A quarter-turn actuator drives a water valve's stem through this part, with up to 120 N m in either direction, outdoors and in spray. Measured from the valve's mounting pad along the stem, the stem's shoulder is at 8 mm and its 13.9 mm square runs on to 24 mm; the actuator's shoulder is at 42.2 mm and its equal square reaches back to 26.2 mm, both squares having 1.8 mm corner radii. The part goes in through a 34 mm hole in the frame between valve and actuator, a length of rectangular tube that holds them 50 mm apart, and has to stay in place by itself once the actuator is on; 300 are needed a year.

The part must pass torque between two like squares and must not wander off either. I make it a plain sleeve, 32 mm in diameter and 33 mm long, turned from 304 bar because it stands in spray. The diameter passes the 34 mm hole. The two shoulders stand 34.2 mm apart and trap it between them, so no screw or pin is needed. A 34 mm sleeve would have only 0.2 mm of end play there: the frame's tube may be 0.5 mm under its 50 mm, and such a sleeve would then be 0.3 mm too long and press on the stem as the actuator is bolted up. The 33 mm length leaves 0.7 to 1.7 mm of end play over the tube's tolerance.

A 14 mm square is broached right through, which is simpler than two blind sockets and keeps both squares in line. Each shaft has at least 14.3 mm of engagement, wherever the sleeve lies in its end play. At the square's corners 6 mm of wall is left, and 120 N m gives about 20 MPa of shear in the sleeve. The outer edges have 1 mm chamfers.

The model, in CadQuery:

```python
"""Valve coupling, its axis along z. The end at z = 0 meets the stem's shoulder, 8 mm from the valve's pad."""

import cadquery as cq

STEM_SQUARE = 14
COUPLING_D, COUPLING_L = 32, 33  # the shoulders may stand only 33.7 apart

result = (
    cq.Workplane("XY")
    .circle(COUPLING_D / 2)
    .extrude(COUPLING_L)
    .faces("<Z or >Z")
    .edges()
    .chamfer(1)
    .cut(cq.Workplane("XY").rect(STEM_SQUARE, STEM_SQUARE).extrude(COUPLING_L))
)
```
